Between an image processor and its cooling plate there is a gap that something has to fill and carry heat across. The processor is 8 x 8 mm and gives off 0.7 W. The plate is flat aluminium, larger than the chip on all sides, and its underside stands 1.25 mm above the chip's top once its two screws are tight. Expect that gap to vary by a tenth or so.

The chip is soldered to a 1 mm board in a small quadcopter, so the filler must not press hard on it, and vibration must not shake it loose. It goes in together with the plate. The board is switched off at 75 °C. We build 30,000 a year.

Hard contact won't do here: the gap varies and the solder joints shouldn't carry a clamping load. A soft heat-conducting silicone sheet fills the gap and clings to the plate by its own tack during assembly.

The pad covers the chip's full 8 x 8 mm. It is 1.5 mm thick and is squeezed by 0.25 mm, or 17 percent. That still leaves contact if the gap comes out a tenth wide, and the pressure stays low.

Heat has to cross 1.25 mm over 64 mm². A sheet of 1 W/m K would cost 0.7 x 0.00125 / (1 x 0.000064) = 14 K; one of 3 W/m K costs about 5 K, so I would order the better grade.

It is die cut from sheet, with corners of 1 mm radius.

The model, in CadQuery:

```python
"""Thermal pad."""

import cadquery as cq

THERMAL_PAD_SIZE = (8, 8, 1.5)
PAD_CORNER = 1
size = THERMAL_PAD_SIZE

pad = cq.Workplane("XY").rect(size[0], size[1]).extrude(size[2]).edges("|Z").fillet(PAD_CORNER)

result = pad
```
